The moving end of a 5 ml syringe must turn a lever on a model digger. A pair of these plates links the plunger to the lever's 2 mm rod.

With the rod as datum:
- The plunger's thumb disc, 15.5 mm across and 1.6 mm thick, is centred 10.5 mm away. The plunger runs on from there.
- Two crossed ribs, 1.2 mm thick and 8.5 mm wide, stand on the disc. The plates lie either side of the upright one, 1.8 mm apart; the other lies in their way.
- The barrel's mouth comes within 14 mm of the disc.
- On the side away from the disc, another linkage passes. Stay within 8.8 mm of the rod's axis.

The pair carries 20 N pushing and 12 N pulling. The syringe stays uncut, and the rod turns freely. The plates come in a press-out sheet, each held by two small bridges. Yearly need: 80,000.

The disc is caught in a slot across the plate, so it can both push and pull. The slot is 1.5 mm wide for a 1.6 mm disc, so it grips, and 16.5 mm long to clear the disc's width. A 1.2 mm slit runs from it to the front edge and lets the cross rib through. That keeps the two plates close to the plunger's axis.

Pushing loads the 8.6 mm of solid wood between slot and rod hole. Pulling is the weak case, because the slit splits the front into two fingers 2.75 mm deep. Each takes 3 N about 4 mm from its root, giving roughly 4 MPa. The strip beside each end of the slot, 2.5 mm wide, takes the same 3 N about 5.5 mm off its middle line: 16.5 N mm on a section modulus of 2.6 mm³, plus the direct pull, makes roughly 7 MPa. 2.5 mm plywood bears both.

The head is 21.5 mm wide to enclose the slot. The body is 15 mm wide and ends 6 mm past the rod with 3 mm corners, which keeps it within 8.4 mm. A laser can cut so fine a slit.

The model, in CadQuery:

```python
"""Clamp plate. The slot takes the plunger's thumb disc, the slit its cross rib."""

import math

import cadquery as cq

PLY = 2.5  # basswood craft plywood
SYRINGE_GRIP = 0.1  # the slot is this much narrower than the thumb disc; retainers on the rod, outside the pair, also keep the plates on
CORNER_R = 3
NIB_R = 0.2  # nibs: the stubs of the bridges that hold the plate in its press-out sheet
CLAMP_NIBS = [(4, 7), (4, -7)]
ROD_D = 2
PIVOT_HOLE = ROD_D + 0.3  # running play
DISC_T = 1.6
RIB_T = 1.2
HEAD_L, HEAD_W, STRIP_W = 7, 21.5, 15
CLAMP_REACH, CLAMP_END, DISC_SLOT = 10.5, 6, 16.5


def on_edge(points):
    """The points of the strip's long edges that lie nearest to the given ones."""
    return [(x, math.copysign(STRIP_W / 2, y)) for x, y in points]


strip = (
    cq.Workplane("XY", origin=(-CLAMP_END, 0, 0))
    .box(CLAMP_END + CLAMP_REACH, STRIP_W, PLY, centered=(False, True, False))
    .edges("|Z and <X")
    .fillet(CORNER_R)
)

at_head = cq.Workplane("XY", origin=(CLAMP_REACH, 0, 0))
head = at_head.box(HEAD_L, HEAD_W, PLY, centered=(True, True, False)).edges("|Z").fillet(CORNER_R)
slot = at_head.box(DISC_T - SYRINGE_GRIP, DISC_SLOT, PLY, centered=(True, True, False))
slit = at_head.box(HEAD_L, RIB_T, PLY, centered=(False, True, False))

pivot = cq.Workplane("XY").circle(PIVOT_HOLE / 2).extrude(PLY)
nibs = cq.Workplane("XY").pushPoints(on_edge(CLAMP_NIBS)).circle(NIB_R).extrude(PLY)

result = strip.union(head).cut(slot).cut(slit).cut(pivot).union(nibs)
```
